This tier of a hanging insect trap joins the hood to the entry collar. It lets soft daylight onto the catch and outside air to a sensor near its top. Heights are from its lower edge, distances from the vertical axis; corner centres are at 81 mm.

The hood's flange lies at 58 mm. It has two slots per side, ±72.5 mm from the middle, 12.8 mm wide, open from 104.6 to 108.7 mm. Inside each is a catch, its edge 104.5 mm out and 6.8 mm above the flange, leaning 25°. A deck rim hangs 6.2 mm below the flange, 104.1 mm out.

The collar's rim spans 105.0 to 107.5 mm. Its hooks, also at ±72.5 mm, are 11.7 mm wide, inner face 109.7 mm out, barbs reaching 108.4 mm at height 6.7 mm. Mid-side tabs are 13 mm wide, 8 mm tall and 108.1 mm out.

It carries 12 N, in sun and spray, -10 to 55 °C. Quantity: 2,000 yearly.

The part must pass light and also spring, so I mould it in a diffusing polycarbonate, UV-stabilised because plain grades yellow and turn brittle in the sun. The wall is 2.2 mm with 0.6° of draft.

Eight hooks rise 12 mm above the rim, 1.5 mm thick, with 1 mm of lap. Notches 4 mm deep beside them lengthen the spring to about 11.5 mm. To pass the slot's edge at 104.6 mm, a barb bends 1.1 mm. Opening strain is 1.5 x 1.5 x 1.1 / 11.5² = 1.9%, which polycarbonate takes if no sharp corner adds to it. Cracks would start from sharp corners where the notches meet the hooks' roots, so the corners beside each hook have a radius of 0.5 mm. The corner at its outer face is only squeezed as the hook bends outward, and a 0.5 mm bevel is enough there.

Air enters through 18 slots per side, each 1.2 mm wide at its foot. They are 10.5 mm deep because the deck rim covers the top 6.2 mm, which leaves 4.3 mm open. Slots and notches are open at the rim, so they need no slides.

At the foot, beads 109.4 mm out catch the collar's hooks. They lean 25° and are chamfered below to lead the hooks over. Cheeks 7.8 mm either side of each hook and tab guide the collar sideways.

The part in CadQuery (millimetres):

```python
"""Chamber."""

from math import radians, tan
import cadquery as cq

CORNER = 81  # centres of the upright corners
DRAFT = 1
SLIM_DRAFT = 0.6
SHUT_OFF = 3  # where one half of a mould closes on the other
SIDES = (0, 90, 180, 270)
HOOK_AT = 72.5  # from the middle of a side
HOOK_T = 1.5
HOOK_H = 12  # over the rim
BARB = 1  # how far a barb laps its catch
BARB_BACK = 25  # degrees by which barb and catch lean off square
BARB_GAP = 0.2
PLAY = 0.3  # between a hook and its catch
CHAMBER_H = 58
CHAMBER_HALF = 107.7
CHAMBER_WALL = 2.2
BEAD_OUT, BEAD_H = 109.4, 6
BEAD_LEAD, BEAD_LEAD_H = 1.4, 2.5  # leads a hook over its bead
CHEEK_AT, CHEEK_T, CHEEK_OUT, CHEEK_H = 7.8, 1.6, 110.5, 8
VENTS, VENT_PITCH, VENT_W, VENT_H = 18, 6.45, 1.2, 10.5
RELIEF_H, RELIEF_W = 4, 1.2  # slits that lengthen the hooks
HOOK_ROOT_R = 0.5  # beside a hook's root, and the bevel in front of it: polycarbonate cracks from sharp corners
CHAMBER_HOOK_HALF = 6
STEP_HALF = 104.5
CATCH_H = 6.8


def lean(height, angle=DRAFT):
    return height * tan(radians(angle))


def turned(angles):
    return [cq.Location((0, 0, 0), (0, 0, 1), a) for a in angles]


HOOK_PLACES = [side * cq.Location((0, s * HOOK_AT, 0)) for side in turned(SIDES) for s in (-1, 1)]


def outline(half):
    """The plan of a tier."""
    return cq.Sketch().rect(2 * half, 2 * half).vertices().fillet(half - CORNER)


def copies(part, places):
    return cq.Workplane().newObject([part.val().moved(place) for place in places])


def fin(points, half, z, angle=DRAFT):
    """A rib, hook or cheek on the +x side, from its (x, z) profile. It is 2 * half wide at height z and narrows upward."""
    low, high = min(p[1] for p in points) - 1, max(p[1] for p in points) + 1
    wide, narrow = half + lean(z - low, angle), half + lean(z - high, angle)
    front = (
        cq.Workplane("YZ")
        .polyline([(-wide, low), (wide, low), (narrow, high), (-narrow, high)])
        .close()
        .extrude(200)
    )
    return cq.Workplane("XZ").polyline(points).close().extrude(max(wide, narrow) + 1, both=True).intersect(front)


def chamber_inside(z):
    return CHAMBER_HALF - CHAMBER_WALL - lean(z, SLIM_DRAFT)


CHAMBER_HOOK_ROOT = CHAMBER_H - RELIEF_H
CHAMBER_BARB_Z = CHAMBER_H + CATCH_H + BARB_GAP - lean(PLAY, BARB_BACK)
CHAMBER_BARB_TIP = (STEP_HALF - BARB, CHAMBER_BARB_Z + lean(PLAY + BARB, BARB_BACK))
BEAD_FRONT = [(BEAD_OUT - BEAD_LEAD, 0), (BEAD_OUT + lean(BEAD_H - BEAD_LEAD_H, SLIM_DRAFT), BEAD_LEAD_H)]


def hook_fin(points):
    """A hook on the +x side, from its (x, z) profile. Its two sides meet the notch's floor in a radius."""
    half, high = CHAMBER_HOOK_HALF, CHAMBER_H + HOOK_H + 1
    wide, foot = half + HOOK_ROOT_R + 0.1, CHAMBER_HOOK_ROOT - 0.02  # the foot is just sunk in the floor
    side = [(wide, foot - 2), (wide, foot), (half, foot), (half - lean(high - foot, SHUT_OFF), high)]
    front = (
        cq.Workplane("YZ")
        .polyline(side + [(-y, z) for y, z in reversed(side)])
        .close()
        .extrude(200)
        .edges(cq.selectors.BoxSelector((0, -half - 0.01, foot - 0.01), (200, half + 0.01, foot + 0.01)))
        .fillet(HOOK_ROOT_R)
    )
    return cq.Workplane("XZ").polyline(points).close().extrude(wide + 1, both=True).intersect(front)


def rim_notch(width, depth):
    """A tapered notch across the rims of the -x and +x sides, width wide at its floor."""
    floor, mouth = width / 2, width / 2 + lean(depth, SHUT_OFF)
    return (
        cq.Workplane("YZ")
        .polyline([(-floor, CHAMBER_H - depth), (floor, CHAMBER_H - depth), (mouth, CHAMBER_H), (-mouth, CHAMBER_H)])
        .close()
        .extrude(CHAMBER_HALF + 1, both=True)
    )


def chamber_notches():
    """Vent slots, and the notches in which the hooks stand, for two opposite sides."""
    vent, relief = rim_notch(VENT_W, VENT_H), rim_notch(2 * (CHAMBER_HOOK_HALF + RELIEF_W), RELIEF_H)
    row = [cq.Location((0, (k - (VENTS - 1) / 2) * VENT_PITCH, 0)) for k in range(VENTS)]
    hooks = [cq.Location((0, s * HOOK_AT, 0)) for s in (-1, 1)]
    return copies(vent, row).add(copies(relief, hooks))


def make_chamber():  # milky from a light-diffusing grade, with smooth faces
    top, tip, root = CHAMBER_H + HOOK_H, CHAMBER_BARB_TIP, CHAMBER_HOOK_ROOT - 1
    toe, bevel = chamber_inside(root) + HOOK_T + HOOK_ROOT_R + 0.1, CHAMBER_HOOK_ROOT + HOOK_ROOT_R
    hook = hook_fin([
        (chamber_inside(root), root),
        (toe, root),
        (toe, CHAMBER_HOOK_ROOT - 0.1),
        (chamber_inside(bevel) + HOOK_T, bevel),
        (chamber_inside(top) + HOOK_T, top),
        (STEP_HALF + 0.5, top),
        (tip[0], tip[1] + 0.7),
        tip,
        (chamber_inside(CHAMBER_BARB_Z), CHAMBER_BARB_Z),
    ])
    base = CHAMBER_HALF - CHAMBER_WALL / 2
    bead = fin([(base, 0), *BEAD_FRONT, (BEAD_OUT, BEAD_H), (base, BEAD_H + lean(BEAD_OUT - base, BARB_BACK))], CHEEK_AT, 0)
    cheek = fin([(base, 0), (CHEEK_OUT, 0), (CHEEK_OUT - lean(CHEEK_H), CHEEK_H), (base, CHEEK_H + 1)], CHEEK_T / 2, 0)

    inside = cq.Workplane().placeSketch(outline(CHAMBER_HALF - CHAMBER_WALL)).extrude(CHAMBER_H, taper=SLIM_DRAFT)
    notches = chamber_notches()
    chamber = (
        cq.Workplane()
        .placeSketch(outline(CHAMBER_HALF))
        .extrude(CHAMBER_H, taper=SLIM_DRAFT)
        .cut(inside)
        .cut(notches)
        .cut(notches.rotate((0, 0, 0), (0, 0, 1), 90))
    )
    # hooks for the hood above, catch beads for the collar below
    chamber = chamber.union(copies(hook, HOOK_PLACES)).union(copies(bead, HOOK_PLACES))
    # cheeks beside each hook and each tab of the collar
    cheek_places = [
        place * cq.Location((0, y, 0)) for place in HOOK_PLACES + turned(SIDES) for y in (-CHEEK_AT, CHEEK_AT)
    ]
    return chamber.union(copies(cheek, cheek_places))


result = make_chamber()
```
